The round outlet of an outdoor exhaust fan is closed by a wire grill: a flat spiral of 3.5 mm wire that starts about 51 mm from the centre, and an outer ring of 823 mm radius, together about 3.5 kg. Design the member that carries these wires, which are welded to its upstream side, and ties them to eight M8 bolts spaced 45° apart round the cone's rim; four of these members make a grill, 8,000 a year. The bolts pass square through the rim 16 mm downstream of the grill's plane, where the cone's inside radius is 878 mm and its wall leans outward by 8.6°, and a 2 mm washer lies between wall and member.

Four members must reach eight bolts, so each one is a V with its two ends 45° apart. I bend it from 5 mm mild steel wire, which welds well to the thinner spiral, and zinc coat it after welding.

The point of the V is rounded to a 13 mm radius. That keeps the wire about 21 mm from the centre, so four spokes meet there without lying on top of each other, and the arms are straight again 31 mm out, well before the spiral starts.

At the rim each arm turns downstream to run along the cone's wall. Its end curls into three quarters of an eye with a 9 mm opening. The M8 bolt then clamps the wire itself, flat against its washer, and no separate tab has to be welded on.

The part in CadQuery (millimetres):

```python
"""Grill spoke. Z is the fan's axis and points downstream; the grill's plane, with the arms' middle line in it, is at Z = 1192."""

from math import cos, radians, sin, tan
import cadquery as cq

CONE_ANGLE = 8.6
CONE_R = 761
CONE_Z = 435
SEAT_PLAY = 0.1  # between curved faces that bolts draw together
SHEET = 2
GRILL_Z = 1192
GRILL_BOLT_Z = 1208
SPOKE_D, SPOKE_BEND, SPOKE_TIP, SPOKE_EYE = 5, 7.5, 13, 7


def radial(angle, r, z):
    """A place at radius r from the fan's axis: x downstream, y clockwise, z outward."""
    plane = cq.Plane(origin=(0, r, z), xDir=(0, 0, 1), normal=(0, 1, 0))
    return cq.Location((0, 0, 0), (0, 0, 1), angle) * cq.Location(plane)


def cone_r(z):
    return CONE_R + (z - CONE_Z) * tan(radians(CONE_ANGLE))


def on_cone(angle, z, out=0):
    """A place on the cone's inside face, or out from it: x along the slant, z square to the sheet."""
    return radial(angle, cone_r(z), z) * cq.Location((0, 0, 0), (0, 1, 0), -CONE_ANGLE) * cq.Location((0, 0, out))


def point(place, x=0, y=0, z=0):
    return cq.Vector(*(place * cq.Location((x, y, z))).toTuple()[0])


def bend(before, corner, after, radius):
    """The start, middle and end of the arc that rounds a corner."""
    u, v = (before - corner).normalized(), (after - corner).normalized()
    half = u.getAngle(v) / 2
    reach = radius / tan(half)
    middle = corner + (u + v).normalized() * (radius / sin(half) - radius)
    return corner + u * reach, middle, corner + v * reach


GRILL_SEAT = SEAT_PLAY + SHEET  # a washer, or at one bolt a bracket as thick, lies under each eye


def grill_spoke_path():
    """A V whose ends turn along the cone and curl into eyes."""
    eyes = [(on_cone(a, GRILL_BOLT_Z, -GRILL_SEAT - SPOKE_D / 2), s * SPOKE_EYE) for a, s in ((0, -1), (45, 1))]
    back = (point(eyes[0][0]).z - GRILL_Z) / cos(radians(CONE_ANGLE))
    (start_a, knee_a), (start_b, knee_b) = [(point(eye, 0, y), point(eye, -back, y)) for eye, y in eyes]
    points = [start_a, knee_a, cq.Vector(0, 0, GRILL_Z), knee_b, start_b]

    (eye_a, y_a), (eye_b, y_b) = eyes
    edges = [cq.Edge.makeThreePointArc(point(eye_a, -SPOKE_EYE, 0), point(eye_a, 0, -y_a), start_a)]
    end = start_a
    for i, radius in enumerate((SPOKE_BEND, SPOKE_TIP, SPOKE_BEND)):
        arc = bend(*points[i : i + 3], radius)
        edges += [cq.Edge.makeLine(end, arc[0]), cq.Edge.makeThreePointArc(*arc)]
        end = arc[2]
    edges.append(cq.Edge.makeLine(end, start_b))
    edges.append(cq.Edge.makeThreePointArc(start_b, point(eye_b, 0, -y_b), point(eye_b, -SPOKE_EYE, 0)))
    return cq.Wire.assembleEdges(edges)


path = grill_spoke_path()
d = SPOKE_D

result = (
    cq.Workplane(cq.Plane(origin=path.startPoint(), normal=path.tangentAt(0)))
    .circle(d / 2)
    .sweep(path)
)
```
